Each end of our motor's rotor needs a ring that closes the core and gives metal to drill away when the rotor is balanced. There are two per motor, 40,000 a year.

It sits on a 30.00 mm shaft seat, flat against the end of the rotor. There, the steel core reaches 76 mm diameter and the magnets on it 84 mm. The ring must not lead flux from one magnet to the next. The finished rotor is passed through an 86 mm bore and turns at up to 3,000 rpm at about 100 °C.

Allow for a correction of 60 g·mm at each end, with drillings no more than 2 mm deep. The ring must stay put without a key.

The magnets' ends touch this ring, so it has to be non-magnetic. Stainless 304 is, and it is dense enough to be worth drilling.

The outside is 83 mm: it covers most of the magnets' ends, yet passes the 86 mm bore with 1.5 mm all round. At 2.66 mm thick, the ring keeps a floor of 0.66 mm under a 2 mm drilling, provided that it is cut flat with a centre-cutting end mill. An ordinary 6 mm drill has a point 1.8 mm long: at 2 mm of full width it would come through, and stopped with its tip at 2 mm it would remove only 0.18 g. One flat 6 mm hole, 2 mm deep, at 36 mm radius removes 0.45 g, or 16 g·mm. Five side by side, 15° apart, give about 75 g·mm against the 60 asked.

It is blanked from sheet with a small bore, which is then turned to 29.95 mm. Stamping alone wouldn't hold the 0.05 mm press on the shaft. A 0.5 mm chamfer on one side of the bore leads it on.

CAD program (CadQuery, mm):

```python
"""Balance ring."""

import cadquery as cq

LEAD_IN = 0.5
CORE_SEAT_D = 30
RING_D = 83
RING_T = 2.66
RING_PRESS = 0.05

result = (
    cq.Workplane("XY")
    .circle(RING_D / 2)
    .circle((CORE_SEAT_D - RING_PRESS) / 2)
    .extrude(RING_T)
    .faces(">Z")
    .edges("%CIRCLE")
    .edges(cq.selectors.RadiusNthSelector(0))
    .chamfer(LEAD_IN)
)
```
